- Purpose: damp a small coil-over shock by passing oil through itself.
- Cylinder: 20 mm bore, anodised aluminium.
- Rod: 6 mm, stepped down to a 4 mm end that is 12 mm long. Measured from the step, the end also has to take an M4 lock nut 5 mm high.
- Oil: silicone, 500 cSt, about 0.485 Pa s.
- Room for the rod as it enters: a rubber bladder at the cylinder's closed end, with 2.4 cm³ of air shut in at atmospheric pressure.
- Damping wanted: 300 to 450 N per m/s, the same in both directions, which is about half critical.
- Stroke: 17 mm either side of rest, over rough ground.
- Needed: 80 a year.

The piston rubs on an anodised bore in oil, so I turn it from acetal, which slides well and won't score the cylinder. The outside is 19.9 mm, a gap of 0.05 mm all round. That gap passes very little oil compared with the holes, so the holes set the damping.

It is 6 mm thick. With the 5 mm nut that uses 11 of the rod's 12 mm. A 4.1 mm bore fits the rod's end, and the nut clamps the piston against the step.

Four 1.7 mm holes are drilled in a jig on a 14 mm circle. The oil acts on about 286 mm². The oil's narrowing and widening at the ends of a hole count as another 1 mm of length. For slow laminar flow the damping is 128 × 0.485 × 0.007 × (286 × 10⁻⁶)² / (4π × 0.0017⁴) = 340 N per m/s, inside the range. Plain holes work alike both ways as long as oil fills both sides of the piston. Because hole diameter counts to the fourth power, drill size matters more than anything else here.

At speed the damping rises, but stays inside the range. A 17 mm swing three times a second reaches 0.32 m/s, which drives the oil through the holes at 10.1 m/s. Giving it that speed takes another 970 × 10.1² Pa = 0.99 bar, or 28 N on 286 mm², so the damping rises to 340 + 28 / 0.32 = 430 N per m/s. Holes of 1.6 mm would be too tight: the same sums give 430 N per m/s when slow, but 540 at 0.32 m/s.

On fast compression the oil does not keep up, because the bladder's air starts at atmospheric pressure, and until that air is charged the shock misses the need. Only that air pushes oil through to the rod's side: 1 bar with the rod out, 1.7 bar with it fully in. On 286 mm² that is 29 to 48 N, reached at 0.08 to 0.13 m/s; any faster, a void opens behind the piston and the force stops rising. At 0.32 m/s the holes ask for 430 × 0.32 = 138 N, or 4.8 bar. So I ask the cap's designer for a filling valve, and for a charge of 4.5 bar absolute (3.5 bar on the gauge) with the rod out. That makes 5.6 bar at mid-stroke, where the piston is fastest. Between the cap's eye and the bladder's rim there is room for a valve 4 mm across: a rubber plug filled through a needle, under a screw. Air seeps slowly through rubber, so the charge has to be renewed at service. It also pushes the rod out, at mid-stroke with 4.6 bar on 28 mm², or 13 N, which I ask the springs' designer to allow for.

The part in build123d (millimetres):

```python
"""Shock piston. z runs from the shock's upper eye toward the rod's exit; the rod's step bears on the face at z = 53."""

from math import cos, hypot, radians, sin
from build123d import *

PISTON_T = (47, 53)
WAY = {"x": Vector(1, 0, 0), "y": Vector(0, 1, 0), "z": Vector(0, 0, 1)}
WAY |= {"-" + name: -way for name, way in WAY.items()}
SKETCH_PLANE = {"x": Plane.YZ, "y": Plane.XZ, "z": Plane.XY}


def polar(r, angle):
    return r * cos(radians(angle)), r * sin(radians(angle))


def ring_of(count, r, start=0):
    return [polar(r, start + 360 * k / count) for k in range(count)]


def outline(*corners):
    """A polygon of corners (u, v), or (u, v, radius) where it is rounded."""
    face = Face(Wire.make_polygon([corner[:2] for corner in corners]))
    for u, v, radius in (corner for corner in corners if len(corner) == 3 and corner[2]):
        face = face.fillet_2d(radius, [min(face.vertices(), key=lambda vertex: hypot(vertex.X - u, vertex.Y - v))])
    return face


def turn(profile, axis="z", centres=((0, 0),), mode=Mode.ADD):
    """Revolves a profile of (radius, place along the axis) about each centre."""
    body = revolve(outline(*profile).moved(Plane.XZ.location), Axis.Z, mode=Mode.PRIVATE)
    places = [Plane(SKETCH_PLANE[axis].from_local_coords(centre), z_dir=WAY[axis]).location for centre in centres]
    return add([body.moved(place) for place in places], mode=mode)


def holes(d, centres, axis, a, b, sink=0):
    """Holes from a to b; sink is the diameter of a 90 degree countersink at a."""
    mouth = [(sink / 2, a), (d / 2, a + (sink - d) / 2 * (1 if b > a else -1))] if sink else [(d / 2, a)]
    turn([(0, a), *mouth, (d / 2, b), (0, b)], axis, centres, Mode.SUBTRACT)


def tube(outer, inner, a, b):
    turn([(inner / 2, a), (outer / 2, a), (outer / 2, b), (inner / 2, b)])


with BuildPart() as part:
    tube(19.9, 4.1, *PISTON_T)
    holes(1.7, ring_of(4, 7), "z", *PISTON_T)  # at 1.6 they would damp too hard at speed

result = part.part
```
